- Rotating half of a helium valve: it links the cylinder to supply, then to exhaust, once a turn at 72 rpm.
- Datum: the sealing face. A flat PEEK stator, 23 mm across, is pressed on it with up to 510 N. In the stator are a 5 mm supply hole at the centre and the cylinder's port, an arc at radius 7, 4.7 mm wide and 70° long between end centres, at the lowest point.
- Runs in a 6006 ball bearing (30 × 55 × 13), whose near side is 2.5 mm behind the face and which takes the thrust.
- Driven anticlockwise, seen from the stator, by a 6 mm crank pin at radius 12.5 that reaches to 16 mm behind the face. Space ends at 21 mm.
- Supply opens 40° before the pin's lowest point, exhaust 40° before its highest; each for about 150°. Exhaust leaves to the rear.
- Dry helium, 12,000 hours, 400 a year.

The face rubs dry on PEEK for 52 million turns, so it must be hard and flat: stainless steel 440C, turned, ported and hardened, then ground on the journal and lapped on the face.

The rotor is 20 mm long, and its 30 mm journal is pressed into the bearing. A 36 mm shoulder, 2.5 thick, passes the 510 N to the bearing's inner ring. An undercut beside it gives the grinding wheel its run-out.

For supply, a groove 4.5 mm wide and 3.5 deep runs from the centre to radius 7. For exhaust, a 5 mm hole at radius 7 goes right through, half a turn away. With the stator's arc each stays open about 150°, and both are shut for some 30° in between, so supply never blows into exhaust.

The groove lies 325° round from the drive slot, which centres supply 35° after the lowest point. The slot is 6.2 mm wide and 6 deep, and open at the rim, so the pin can't bind radially.

CAD program (FreeCAD, mm):

```python
"""Valve rotor."""

import FreeCAD as App
import Part
from FreeCAD import Vector
from math import cos, radians, sin, sqrt

THROW = 12.5
TIGHT = 0.006
SEAT_X = 12.5
BEARING_W = 13
VALVE_X = 28
ROTOR_D, ROTOR_L, DRIVE_SLOT, INTAKE_ANGLE = 30, 20, (6.2, 6), 325
ROTOR_SHOULDER, UNDERCUT, UNDERCUT_ROOT = SEAT_X + BEARING_W - VALVE_X, 2, 29.4
GAS_R = 7
VALVE_PORT = 5
GAS_W = 4.5
GAS_DEEP = 3.5
UP = Vector(0, 0, 1)
DOWN = Vector(0, 0, -1)


def polar(r, angle, z=0):
    return Vector(r * cos(radians(angle)), r * sin(radians(angle)), z)


def slot(center, point, width):
    """Slot face in XY from its centre and the centre of one end arc."""
    other = center * 2 - point
    along = (point - other).normalize() * (width / 2)
    side = Vector(-along.y, along.x, 0)
    curves = [
        Part.LineSegment(other - side, point - side),
        Part.Arc(point - side, point + along, point + side),
        Part.LineSegment(point + side, other + side),
        Part.Arc(other + side, other - along, other - side),
    ]
    return Part.Face(Part.Wire([c.toShape() for c in curves]))


def intake_groove():
    return slot(polar(GAS_R / 2, INTAKE_ANGLE), polar(GAS_R, INTAKE_ANGLE), GAS_W)


def drive_slot():
    return slot(Vector(THROW + 2, 0, 0), Vector(THROW + 5, 0, 0), DRIVE_SLOT[0])


def rotor_blank():
    r = (ROTOR_D + TIGHT) / 2
    collar_r = (ROTOR_D + 6) / 2
    # run-out for the grinding wheel
    nose_r = UNDERCUT / 2
    nose_z = ROTOR_SHOULDER - nose_r
    half = sqrt(nose_r**2 - (UNDERCUT_ROOT / 2 + nose_r - r) ** 2)
    low = Vector(r, 0, nose_z - half)
    high = Vector(r, 0, nose_z + half)
    outer = Part.makePolygon([
        high,
        Vector(r, 0, ROTOR_SHOULDER),
        Vector(collar_r, 0, ROTOR_SHOULDER),
        Vector(collar_r, 0, 0),
        Vector(0, 0, 0),
        Vector(0, 0, -ROTOR_L),
        Vector(r, 0, -ROTOR_L),
        low,
    ])
    nose = Part.Arc(low, Vector(UNDERCUT_ROOT / 2, 0, nose_z), high).toShape()
    profile = Part.Face(Part.Wire(outer.Edges + [nose]))
    return profile.revolve(Vector(0, 0, 0), UP, 360)


def floor_edges(piece, floor):
    """Edges lying in a slot's floor, without the rotor's own rim."""
    edges = [e for e in piece.Edges if all(abs(v.Z - floor) < 0.01 for v in e.Vertexes)]
    return [e for e in edges if not (isinstance(e.Curve, Part.Circle) and abs(e.Curve.Radius - ROTOR_D / 2) < 0.01)]


rotor = rotor_blank()
rotor = rotor.cut(intake_groove().extrude(DOWN * GAS_DEEP))
rotor = rotor.cut(drive_slot().translated(Vector(0, 0, -ROTOR_L)).extrude(UP * DRIVE_SLOT[1]))
for floor in (-GAS_DEEP, DRIVE_SLOT[1] - ROTOR_L):
    rotor = rotor.makeFillet(0.5, floor_edges(rotor, floor))
rotor = rotor.cut(Part.makeCylinder(VALVE_PORT / 2, ROTOR_L, polar(GAS_R, INTAKE_ANGLE - 180), DOWN))

result = rotor
Part.show(result)
```
